A drone's propeller blade is too thick for our presses, which mould sound walls up to about 4.5 mm in one shot. Design the piece that is moulded first and stays inside.

- **Finished blade:** the second shot is glass-filled nylon. Turns anticlockwise.
- **Eye:** 34 mm across, 18 mm high, bore 12.2 mm.
- **Sections, from the bore's centre:** 16 mm thick at 17 mm; 13 at 40; 9 at 120, where the chord is 88 mm; 4.2 at 410. The blade ends at 511 mm.
- **Pitch:** up to 21°.
- **Second mould:** a pin through the bore locates the piece. Inflowing plastic must not push it off centre.
- **Pull in flight:** about 9.7 kN at the root; both shots must act as one.
- **Count:** 2,000 a year.

The core takes up the middle of the blade, so that the second shot has only a skin to fill. It is the same glass-filled nylon, so that the skin can fuse to it and both stretch alike. On a cold or damp core the skin hardly bonds, so the core must go into the second mould dry and hot, and sample blades must be pulled to well over 9.7 kN before any flies. The core has shrunk before the skin does, which leaves some tension in the skin.

Its plate follows the blade's twist at about a third of the thickness, 4.4 mm at most: 3 mm where the blade is 9 mm thick. It ends 410 mm out, where the blade is thin enough for one shot. Its edges are at least 1 mm thick, so they fill.

In the eye, a ring 14 mm high has a 4.4 mm wall and leaves 4.3 mm outside for the second shot. A thin web inside it reaches the 12.2 mm bore and sits on the mould's pin. Two ribs above and below run from the ring to 44 mm out and divide the thick neck. Ahead of them, toward the blade's front edge, the second shot would still be 5 to 6 mm thick, which is over the 4.5 mm that the presses mould soundly. So a third rib above and below divides it there, 2.6 mm thick and 8 mm ahead of the bore's centre, from the ring to 41 mm out and with at least 2 mm of skin over it. Further forward, its corners would come too near the blade's surface. The neck must still be checked for voids.

Four pairs of tapered pips along the blade end about half a millimetre short of the second mould's walls, so there the core can't be pushed further up or down than that. The gate sits on a small flat on the ring.

Edgewise the round pin alone doesn't hold the core. The melt could swing it about the bore until its front edge, 2.4 mm behind the blade's, touched the mould near the outer end and showed in the finished blade. So a slot 400 mm out, midway between its edges, 3 mm wide and 6 mm long lengthwise, takes a second pin, and its length leaves room for shrinkage. The second mould's designer is asked for that pin, 2.9 mm thick. The hole which it leaves in the skin is filled with epoxy.

CAD program (CadQuery, mm):

```python
"""Blade core CCW."""

import math
import cadquery as cq

UP, DOWN = (0, 0, 1), (0, 0, -1)
SIDES = (1, -1)


def sin(angle):
    return math.sin(math.radians(angle))


def cos(angle):
    return math.cos(math.radians(angle))


PROP_D = 1092
PIVOT_R = 35
ROOT_H = 18
BLADE_BORE = 12.2
BLADE_ROWS = [(8, 0, 0, 28, 0, 16), (17, 0, 0, 31, 0, 16), (26, 0, 0, 34, 6, 15), (40, 0, 0, 42, 15, 13), (58, 0, 0.2, 56, 20, 11.2),
              (85, 0, 0.4, 77, 21, 9.8), (120, 0, 0.6, 88, 17.5, 9), (165, 0, 0.8, 86, 13, 8.2), (220, 0, 0.8, 78, 9.5, 7.2),
              (285, 0, 0.8, 68, 7.5, 6.2), (350, 0, 0.6, 58, 6.5, 5.2), (410, -1, 0.2, 48, 5.5, 4.2), (460, -4, -1.4, 37, 5, 3.2),
              (492, -8, -4.2, 25, 5, 2.3), (PROP_D / 2 - PIVOT_R, -12, -8, 11, 5, 1.6)]  # from the pivot, y and z of the stacking line, chord, pitch, thickness
BLADE_STACK, BLADE_CAMBER = 0.41, 0.022  # shares of the chord: where the sections' centres lie, so that the pull runs straight through them; the mean line's rise
CORE_ROWS, CORE_T, CORE_RING, CORE_H, CORE_RIB_Y, CORE_RIB_T = BLADE_ROWS[:12], 4.4, (8.3, 12.7), 14, 3.4, 2.6  # the blade's first shot
CORE_EDGE = 1  # the core's edges are at least this thick, and end in a right angle
FRONT_RIB_Y, FRONT_RIB_H = 8, 4  # a third rib above and below, where the second shot would be too thick
CORE_SLOT = (400, 4.9)  # midway between the core's edges, for a second pin that keeps it from swinging about the bore
GATE_SUNK = 0.4  # the gates of blade and core lie on flats this far inside their eyes


def both_halves(half):
    """An outline from its half above the x axis."""
    return half + [(x, -y) for x, y in reversed(half) if y]


def blade_point(row, along, above=0):
    """A point of a blade section: a share of the chord behind the leading edge, and a height over the mean line."""
    x, y, z, chord, pitch, _ = row
    back = (along - BLADE_STACK) * chord
    above += BLADE_CAMBER * chord * (4 * along * (1 - along) - 0.75)
    return cq.Vector(x, y - back * cos(pitch) - above * sin(pitch), z - back * sin(pitch) + above * cos(pitch))


def gate_land(r):
    """What is cut off the back of an eye of that radius, to sink its gate."""
    flat = GATE_SUNK - r
    return cq.Workplane("XZ").polyline(both_halves([(flat, 0), (flat + 0.2, ROOT_H), (-r - 1, ROOT_H)])).close().extrude(r, both=True)


def rib(y, ends):
    """A rib along the blade, between ends given as x, middle height and half height."""
    wires = []
    for x, z, h in ends:
        points = both_halves([(CORE_RIB_T / 2, 0), (1, h), (-1, h), (-CORE_RIB_T / 2, 0)])
        wires.append(cq.Wire.makePolygon([cq.Vector(x, y + across, z + up) for across, up in points], close=True))
    return cq.Workplane(obj=cq.Solid.makeLoft(wires, True))


def make_blade_core_ccw():
    """The blade is too thick for one shot: this core is moulded first and the rest over it"""
    sections, (inner, outer), bore, half = [], CORE_RING, BLADE_BORE / 2, CORE_H / 2
    for row in CORE_ROWS:
        front, back, t = 2.4 / row[3], min(1 - 2 / row[5], 0.85), min(row[5] / 3, CORE_T) / 2
        nose, tail = CORE_EDGE / 2, max(0.55 * t, CORE_EDGE / 2)
        upper = [(front, 0), (front + nose / row[3], nose), (front + 4 / row[3], t), (0.45 * back, t), (0.8 * back, t), (back - tail / row[3], tail), (back, 0)]
        sections.append(cq.Wire.makePolygon([blade_point(row, *p) for p in both_halves(upper)], close=True))

    ring = (
        cq.Workplane("XZ")
        .polyline(both_halves([(-outer, 0), (0.15 - outer, half), (-inner - 0.15, half), (-inner, 1.4), (-bore, 1.4)]))
        .close()
        .revolve(360, (0, 0), (0, 1))
    )
    core = cq.Workplane(obj=cq.Solid.makeLoft(sections, True)).union(ring).cut(gate_land(outer))

    for s in SIDES:
        core = core.union(rib(s * CORE_RIB_Y, [(inner + 1, 0, half - 0.3), (44, 0, CORE_T - 1)]))
    core = core.union(rib(FRONT_RIB_Y, [(inner - 1 if False else inner - 1, -1, FRONT_RIB_H), (41, 2, FRONT_RIB_H)]))  # rises with the blade's twist

    for row in CORE_ROWS[5::2]:  # pips keep it midway between the second mould's upper and lower walls
        for along in (UP, DOWN):
            pip = cq.Solid.makeCone(2, 0.4, row[5] / 2 - 0.4, blade_point(row, 0.27), cq.Vector(*along))
            core = core.union(cq.Workplane(obj=pip))

    slot = cq.Workplane("XY").center(*CORE_SLOT).slot2D(6, 3).extrude(10, both=True)
    return core.cut(slot)


result = make_blade_core_ccw()
```
